We need the piece that carries the rear hinge of a drum pedal and supports the player's heel. 20,000 a year, used indoors, in full view.

Datum: the hinge axis, with forward toward the toe.
- The footboard's tongue is 34 mm wide and rounded to 7 mm radius about the axis. It swings from 22 to 2 degrees above level. The full-width board starts 9.5 mm forward.
- Its 6 mm pin, 70 mm long, runs in two plastic flanged bushes: 8 mm outside, 9 mm of body, and a 12 × 1 mm flange next to the tongue.
- The steel base plate lies 14.5 mm below the axis, is 78 mm wide and ends 62 mm behind it. Three dimples rise 2 mm from it, 12 mm across the top, each with a 4.5 mm hole open from below: 19 mm either side at 22 mm back, and central at 41 mm back.

Loads: 1,000 N down when somebody stands at the heel, and 144 N forward from the pull.

Two bearings in line, a comfortable top and three fixing points in one visible piece suit a die casting: aluminium A380, polished.

The 8 mm bore is reamed straight through both ears, so the bushes line up. Under 1,000 N they see 1,000 / (2 × 6 × 9) = 9 MPa. The ears stand 18.2 mm from the middle, which leaves 0.2 mm a side beyond tongue and flange. The notch clears the tongue's round end by about 1.7 mm.

The top falls 9° toward the back, and shallow bars and dots give the shoe grip. The skin is 4.5 mm thick, so 3 mm remains under the 1.5 mm recesses. The exception is the middle screw's hole, which runs up under the rearmost bar and leaves 1.7 mm there, or about 1 mm over the drill's point. The underside is cored, with 3.5 mm side walls. Its three bosses stop 2 mm short of the base, so they land on the dimples while the rim sits on the plate. They are tapped M4 for screws from below. At 73 mm wide, the piece stays inside the plate's edges.

The model, in FreeCAD:

```python
"""Heel plate."""

import math

import FreeCAD as App
import Part
from FreeCAD import Vector

CORE_R = 0.8
PITCH = 0.7  # of the M4 thread
PAD_T = 1
PLATE_T = 2.5
DECK = PAD_T + PLATE_T
DIMPLE_H = 2
HINGE_Z = 18
BOARD_TOP = 7
TONGUE_W = 34
BOARD_SKIN = 4.5
DOT_D, BAR_W, BAR_TO_DOT, TREAD_DEPTH = 8, 6, 11, 1.5
HEEL_DOTS = [(x, -22.5 - 11 * row) for row, x in enumerate((27, 25.5, 21.5))]
HEEL_HALF, HEEL_FRONT, HEEL_BACK, HEEL_TOP, HEEL_SLOPE = 36.5, 7, -62, 7.5, 9
HEEL_WALL, HEEL_SCREWS = 3.5, [(-19, -22), (19, -22), (0, -41)]
BUSH_D = 8
BUSH_T = 1
TAP_D, TAP_DEPTH = 4, 8.6

HEEL_BASE = DECK - HINGE_Z
EAR_X = TONGUE_W / 2 + BUSH_T + 0.2

UP = Vector(0, 0, 1)


def drafted(corners, z, height, taper):
    """A drafted prism round two or four corners (x, y, radius), anticlockwise."""
    turn = 360 / len(corners)
    inset = abs(height) * math.tan(math.radians(taper))

    def arcs(level, offset):
        return [
            Part.makeCircle(
                r - offset, Vector(x, y, level), UP, 90 + (i - 1) * turn, 90 + i * turn
            )
            for i, (x, y, r) in enumerate(corners)
        ]

    lower, upper = arcs(z, 0), arcs(z + height, inset)
    faces, lower_rim, upper_rim = [], [], []
    for i, (x, y, r) in enumerate(corners):
        # the flat side that leads to the corner, then the corner
        a, b = lower[i - 1].Vertexes[-1].Point, lower[i].Vertexes[0].Point
        c, d = upper[i].Vertexes[0].Point, upper[i - 1].Vertexes[-1].Point
        faces.append(Part.Face(Part.makePolygon([a, b, c, d, a])))
        faces.append(Part.makeLine(b, c).revolve(Vector(x, y, z), UP, turn))
        lower_rim += [Part.makeLine(a, b), lower[i]]
        upper_rim += [Part.makeLine(d, c), upper[i]]
    faces += [Part.Face(Part.Wire(lower_rim)), Part.Face(Part.Wire(upper_rim))]
    return Part.Solid(Part.Shell(faces))


def tread(plane, dots):
    """The recesses of a tread: a bar between two dots in each row."""
    taper = 12
    dot_r = DOT_D / 2
    floor_r = dot_r - TREAD_DEPTH * math.tan(math.radians(taper))
    recesses = []
    for x, y in dots:
        end = x - BAR_TO_DOT - BAR_W / 2
        bar = [(end, y, BAR_W / 2), (-end, y, BAR_W / 2)]
        recesses.append(drafted(bar, 0, -TREAD_DEPTH, taper))
        for dot_x in (x, -x):
            recesses.append(
                Part.makeCone(dot_r, floor_r, TREAD_DEPTH, Vector(dot_x, y, 0), -UP)
            )
    recesses = Part.makeCompound(recesses)
    recesses.Placement = plane
    return recesses


def rounded_rect(width, height, radius):
    x, y = width / 2 - radius, height / 2 - radius
    return [(x, y, radius), (-x, y, radius), (-x, -y, radius), (x, -y, radius)]


def plan(inset, front):
    """The outline of the heel, with small front and large back corners."""
    x, back = HEEL_HALF - inset, HEEL_BACK + inset
    small, large = 1.5, 29 - inset
    return [
        (x - small, front - small, small),
        (small - x, front - small, small),
        (large - x, back + large, large),
        (x - large, back + large, large),
    ]


def round_top(core):
    """Fillet all edges of the highest face."""
    face = max(core.Faces, key=lambda f: f.CenterOfMass.z)
    return core.makeFillet(CORE_R, face.Edges)


def heel_casting():
    top = App.Placement(
        Vector(0, 0, HEEL_TOP), App.Rotation(Vector(1, 0, 0), HEEL_SLOPE)
    )
    notch = BOARD_TOP + 1.5

    def above(offset):
        block = Part.makeBox(200, 200, 50, Vector(-100, -100, offset))
        block.Placement = top
        return block

    # cored from below round three screw bosses
    hollow = drafted(plan(HEEL_WALL, -HEEL_FRONT), HEEL_BASE, 20, 3)
    ears = rounded_rect(2 * (EAR_X + HEEL_WALL), 2 * (notch + HEEL_WALL), 3)
    hollow = hollow.cut(drafted(ears, HEEL_BASE, 20, -3)).cut(above(-BOARD_SKIN))
    for x, y in HEEL_SCREWS:
        hollow = hollow.cut(
            Part.makeCone(4, 4.8, 18, Vector(x, y, HEEL_BASE + DIMPLE_H))
        )
    hollow = round_top(hollow)

    pocket = round_top(drafted(rounded_rect(11, 7, 2), HEEL_BASE, 7.5, 3))
    pocket_x = (HEEL_HALF + EAR_X) / 2

    opening = rounded_rect(2 * EAR_X - 0.5, 2 * notch, 1)
    return (
        drafted(plan(0, HEEL_FRONT), HEEL_BASE, 25, 1)
        .cut(above(0))
        .cut(drafted(opening, HEEL_BASE, 25, -1))
        .cut(hollow)
        .cut(pocket.translated(Vector(-pocket_x, 0, 0)))
        .cut(pocket.translated(Vector(pocket_x, 0, 0)))
        .cut(tread(top, HEEL_DOTS))
    )


hinge_bore = Part.makeCylinder(
    BUSH_D / 2, 2 * (HEEL_HALF + 1), Vector(-HEEL_HALF - 1, 0, 0), Vector(1, 0, 0)
)

result = heel_casting().cut(hinge_bore)
for x, y in HEEL_SCREWS:
    screw = Vector(x, y, HEEL_BASE + DIMPLE_H)
    result = result.cut(Part.makeCylinder(TAP_D / 2, TAP_DEPTH, screw))
    result = result.cut(
        Part.makeCylinder((TAP_D - PITCH) / 2, TAP_DEPTH + 2 * PITCH, screw)
    )

Part.show(result)
```
